This plate is the base of an indoor delivery robot, 67 kg loaded, and everything else is located from it. Datum: centre line, 40 mm behind the drive axle; x rearward, y sideways, in mm.

- Underside 69 above the floor; room x -310 to 330, 560 wide.
- Drive wheels 160 × 40 at y ±190. Gearboxes and motors reach in to y ±63.5; each drive is lowered 51 behind its place and slid forward.
- Front casters swivel through it at (-216, ±130), sweeping radius 39. Their bridges take four M6 each, 42 × 138.
- Rear casters below: M6, 40 square, at (196, ±168).
- Drive pivot blocks below at (-131, ±150): two M6 and two 5 mm pins each.
- Pillars, M8: (-90, ±40), (130, ±112).
- Feet, M8: (-268, ±60), (-134, ±240), (130, ±232).
- Spring rods, M6: (74, ±198). Battery box, M4: (107 and 227, ±70).
- Floor sensors and shell brackets, M4.
- Worst load: 657 N on the front feet.
- 150 a year.

The plate has to hold many hole patterns true to each other and stay stiff although wheels and drives cut deep into it. One laser-cut sheet of 6 mm S235 does both, and it is thick enough to tap M6 for the casters directly.

The drives leave a web only 108 mm wide. With 657 N on the front feet, 178 mm ahead of the front pillars, the bending moment is 117 N m. The section there is 124 mm wide less two 9 mm holes, so 117,000 / (106 × 6² / 6) = 184 MPa, below the yield of 235. A 40 mm radius blends the web into the nose, where a sharp corner would raise that stress.

The wheel bays are open at the edge and leave 10 mm before and behind the tyre. They run on rearward inside, so a drive can come down and slide forward. The pivot blocks' pin holes are drilled in a jig, because they set the wheels' alignment. Powder coat keeps off mop water.

The model, in CadQuery:

```python
"""Bottom plate."""

import math
import cadquery as cq

BODY_WALL = 3
BOND = 0.1
BODY_ROWS = (
    (0, -282, 326, 295, -28, 2.6, 2.3, 0),
    (85, -328, 346, 291, -48, 2.6, 2.4, 0),
    (170, -360, 324, 279, -75, 2.6, 2.5, 0),
    (250, -372, 274, 266, -106, 2.7, 2.6, 0),
    (320, -348, 208, 251, -123, 2.8, 2.7, 0),
    (380, -312, 148, 234, -127, 2.9, 2.8, 0),
    (430, -283, 106, 223, -120, 2.9, 2.9, 0),
    (490, -245, 144, 214, -100, 3.0, 2.9, 0),
    (570, -190, 186, 205, -60, 3.0, 2.9, 0),
    (660, -130, 220, 195, -10, 3.1, 2.9, 0),
    (740, -82, 232, 186, 28, 3.1, 2.8, 0),
    (810, -52, 204, 172, 44, 3.1, 2.8, 0),
    (870, -62, 144, 161, 40, 3.1, 2.9, 0),
    (930, -112, 136, 172, 33, 3.1, 3.1, 0),
    (1000, -158, 156, 203, 30, 3.1, 3.5, 0),
    (1070, -158, 174, 226, 38, 3.1, 3.8, 0),
    (1130, -114, 178, 233, 55, 2.8, 3.8, 0),
    (1184, -48, 176, 232, 66, 2.6, 3.6, 0.02),
    (1215, -30, 170, 204, 70, 2.3, 3.2, 0.13),
    (1225, -24, 146, 124, 58, 2.1, 2.5, 0.20),
    (1228, -19, 84, 54, 32, 2, 2, 0.27),
    (1239, -17, 73, 45, 28, 2, 2, 0.24),
    (1264, -17, 73, 45, 28, 2, 2, 0.10),
    (1304, -17, 73, 45, 28, 2, 2, 0),
)
SEAM_DRAFT, SEAM_RUN = 2, 65
CREASE_FROM, CREASE_TO, CREASE_DEPTH, CREASE_WIDTH = (110, 432), (-190, 325), 13, 34
SIDES = (-1, 1)
PLATE_Z = 69
PLATE_T = 6
DECK_Z = 270
DECK_T = 3
PLATE_TOP = PLATE_Z + PLATE_T
DECK_TOP = DECK_Z + DECK_T
PILLARS = [(x, s * y) for x, y in ((-90, 40), (130, 112)) for s in SIDES]
WEB_Y, WEB_R = 54, 40  # half width of the plate between the drives, and the radius that blends it into the nose
FRONT_CASTERS, REAR_CASTERS = [(-216, s * 130) for s in SIDES], [(196, s * 168) for s in SIDES]
REAR_CASTER = (50, 20, PLATE_Z, 40, 25)
BRIDGE_SPAN = 96
BRIDGE_HOLE = (21, 69)
TIP_FEET = [(x, s * y) for x, y in ((-268, 60), (-134, 240), (130, 232)) for s in SIDES]
TRACK_SENSOR_X = -145
TAG_READER_X = -228
SENSOR_HOLES = [(x, s * y) for x, y in ((TRACK_SENSOR_X, 70), (TAG_READER_X, 32)) for s in SIDES]
BATTERY_X = 167
BOX_STUDS = [(BATTERY_X + a * 60, b * 70) for a in SIDES for b in SIDES]
WHEEL_D = 160
AXLE_X = -40
PIVOT_X = -140
BLOCK = (48, 30.6, 44)
BLOCK_Y = 150
PIVOT_NOSE = 15
BLOCK_X = PIVOT_X - PIVOT_NOSE + BLOCK[0] / 2
PIN_D = 5
ROD_X = 74
ROD_Y = 198
BRACKETS = {"Toe bracket": (-180, 112, PLATE_TOP, 70), "Train bracket": (130, 305, DECK_TOP, 70),
            "Hem bracket": (28, 98, PLATE_TOP, 62)}
MAGNET = (20, 20, 5)
BRACKET_HOLES = (9, 27)
BOND_GAP = 2.5
SHELL_GAP = 4.7


def steps(a, b, count):
    return [a + (b - a) * k / count for k in range(count + 1)]


def outline(corners):
    """A closed wire of straights and tangent arcs, from corners (x, y, radius)."""
    points, turns = [cq.Vector(*c[:2]) for c in corners], []
    for k, p in enumerate(points):
        a, b = (points[k - 1] - p).normalized(), (points[(k + 1) % len(points)] - p).normalized()
        r, half = corners[k][2], a.getAngle(b) / 2
        turn = (p + a * (r / math.tan(half)), p + (a + b).normalized() * (r / math.sin(half) - r), p + b * (r / math.tan(half)))
        turns.append([(v.x, v.y) for v in turn])
    path = cq.Workplane("XY").moveTo(*turns[-1][2])
    for start, middle, end in turns:
        path = path.lineTo(*start).threePointArc(middle, end)
    return path.close()


def both(half):
    """The corners of a symmetric outline from one half."""
    return half + [(x, -y, r) for x, y, r in reversed(half)]


def blend(rows, u):
    """The smooth row at u between the control rows (a cubic B-spline)."""
    rows = [[2 * a - b for a, b in zip(*rows[:2])], *rows, [2 * b - a for a, b in zip(*rows[-2:])]]
    k = max(min(int(u), len(rows) - 4), 0)
    t = u - k
    weights = ((1 - t) ** 3, 3 * t ** 3 - 6 * t * t + 4, -3 * t ** 3 + 3 * t * t + 3 * t + 1, t ** 3)
    return [sum(w * v for w, v in zip(weights, column)) / 6 for column in zip(*rows[k:k + 4])]


def body(u, turn):
    """The body's skin at row u, turn degrees from the front by the right side."""
    z, front, back, half, widest, full_front, full_back, slope = blend(BODY_ROWS, u)
    c, s = -math.cos(math.radians(turn)), math.sin(math.radians(turn))
    n, depth = (full_front, widest - front) if c < 0 else (full_back, back - widest)
    c *= (back - front) / 2
    reach = (abs(c / depth) ** n + abs(s) ** n) ** (-1 / n)
    x, z = widest + c * reach, z + slope * c * reach
    (x0, z0), (x1, z1) = CREASE_FROM, CREASE_TO
    along = (x - x0) / (x1 - x0)
    dent = CREASE_DEPTH * math.exp(-((z - z0 - (z1 - z0) * along) / CREASE_WIDTH) ** 2 - ((along - 0.45) / 0.42) ** 2)
    return cq.Vector(x, (half - dent) * s * reach, z)


SURFACES = {
    "body": (steps(0, 4, 8)[:-1] + steps(4, 7, 12)[:-1] + steps(7, 17, 20)[:-1] + steps(17, 23, 24), steps(-9, 189, 30)),
    "front panel": (steps(0, 9.4, 22), steps(-76, 76, 30)),
}


def seam_draft(y):
    """The body's halves meet with a little draft"""
    return SEAM_RUN * math.radians(SEAM_DRAFT) * (math.exp(-y / SEAM_RUN) - 0.6)


def normal(a, b):
    return (body(a + 1e-3, b) - body(a - 1e-3, b)).cross(body(a, b + 1e-3) - body(a, b - 1e-3)).normalized()


def surface(name, lift):
    """A styled surface, lifted along its normal: its grid of points, the distances between its sections, and the point at (u, v)."""
    along, across = SURFACES[name]

    def lifted(a, b):
        p = body(a, b)
        return p + normal(a, b) * (lift + seam_draft(p.y if name == "body" else math.hypot(p.y, 2) - 2))

    grid = [[lifted(a, b) for b in across] for a in along]
    sections = [cq.Edge.makeSpline(row, parameters=[float(k) for k in range(len(row))]) for row in grid]
    far = [0.0]
    for row, following in zip(grid, grid[1:]):
        far.append(far[-1] + math.sqrt(sum((q - p).Length ** 2 for p, q in zip(row, following)) / len(row)))

    def point(u, v):
        rib = cq.Edge.makeSpline([s.positionAt(v, mode="parameter") for s in sections], parameters=far)
        return rib.positionAt(u, mode="parameter")

    return grid, far, point


def meet(name, lift, start, way):
    """Where a line meets a styled surface, and the outward normal there."""
    grid, far, point = surface(name, lift)
    start, way = cq.Vector(*start), cq.Vector(*way)
    cells = [(j, k) for j in range(len(grid)) for k in range(len(grid[0]))]
    j, k = min(cells, key=lambda c: (grid[c[0]][c[1]] - start).cross(way).Length)
    u, v = far[j], float(k)
    for _ in range(8):
        spot = point(u, v)
        du = (point(u + 0.01, v) - point(u - 0.01, v)) * 50
        dv = (point(u, v + 1e-3) - point(u, v - 1e-3)) * 500
        miss, area = start - spot, du.cross(dv).dot(way)
        u, v = u + miss.cross(dv).dot(way) / area, v + du.cross(miss).dot(way) / area
    out = du.cross(dv).normalized()
    return spot, out if out.dot(way) < 0 else out * -1


def corners_of(x, y=None):
    return [(a * x, b * (y or x)) for a in SIDES for b in SIDES]


def shifted(points, x, y):
    return [(x + a, y + b) for a, b in points]


def bracket_fit(name):
    """A shell bracket's corner on the right side, and its level heading."""
    u, z, base, _ = BRACKETS[name]
    if name == "Hem bracket":
        gap = BOND_GAP + MAGNET[2]
        spot, out = meet("front panel", BOND, (-600, u, z), (1, 0, 0))
    else:
        gap = SHELL_GAP
        spot, out = meet("body", -BODY_WALL, (u, 600, z), (0, -1, 0))
    level = cq.Vector(out.x, out.y, 0).normalized()
    up = level.cross(cq.Vector(0, 0, 1)).cross(out)
    spot = spot - out * gap
    return spot - up * ((spot.z - base) / up.z), level


def bracket_holes(name):
    corner, level = bracket_fit(name)
    places = [corner + level * (x - BRACKETS[name][3]) for x in BRACKET_HOLES]
    return [(p.x, s * p.y) for s in SIDES for p in places]


RODS = [(ROD_X, s * ROD_Y) for s in SIDES]
BLOCK_HOLES, BLOCK_PINS = ([(a * 15, a * y) for a in SIDES] for y in (-6, 6))
BLOCK_SCREWS, PLATE_PINS = ([p for s in SIDES for p in shifted(holes, BLOCK_X, s * BLOCK_Y)] for holes in (BLOCK_HOLES, BLOCK_PINS))
CASTER_SCREWS = [p for c in REAR_CASTERS for p in shifted(corners_of(REAR_CASTER[3] / 2), *c)]
BRIDGE_SCREWS = [p for c in FRONT_CASTERS for p in shifted(corners_of(*BRIDGE_HOLE), *c)]
GROMMETS = [(TAG_READER_X, 0), (TRACK_SENSOR_X, 0)]


def bottom_plate():
    """Open bays for the front castors and the wheels. Four holes let a driver through to the train brackets."""
    (x, y), r, tyre, tongue = FRONT_CASTERS[1], BRIDGE_SPAN / 2 - 4, WHEEL_D / 2 + 10, BLOCK_X + BLOCK[0] / 2 + 1
    nose = [(-296, y - r, 15), (x + r, y - r, r - 2), (x + r, y + r, r - 2), (x - 35, y + r, 6), (x - 35, 212, 10), (-180, 256, 40)]
    lobe = TIP_FEET[2][0] + 11
    bay = [(lobe, 256, 10), (lobe, 226, 6), (AXLE_X - tyre, 218, 6), (AXLE_X - tyre, 166, 4), (tongue, 166, 4), (tongue, WEB_Y, WEB_R), (66, WEB_Y, 8), (88, 112, 20), (88, 138, 6), (AXLE_X + tyre, 150, 8), (AXLE_X + tyre, 262, 10)]
    edge = outline(both([*nose, *bay, (158, 246, 80), (276, 162, 120), (320, 56, 100)]))
    return (
        edge.extrude(PLATE_T)
        .faces(">Z").workplane(origin=(0, 0, 0))
        .pushPoints(PILLARS + TIP_FEET).hole(9)
        .pushPoints(RODS + BLOCK_SCREWS).hole(6.6)
        .pushPoints(BOX_STUDS + bracket_holes("Toe bracket")).hole(5)
        .pushPoints(GROMMETS).hole(20)
        .pushPoints(bracket_holes("Train bracket")).hole(11)
        .pushPoints(CASTER_SCREWS + BRIDGE_SCREWS).hole(6)
        .pushPoints(SENSOR_HOLES + bracket_holes("Hem bracket")).hole(4)
        .pushPoints(PLATE_PINS).hole(PIN_D + 0.1)
    )


result = bottom_plate()
```
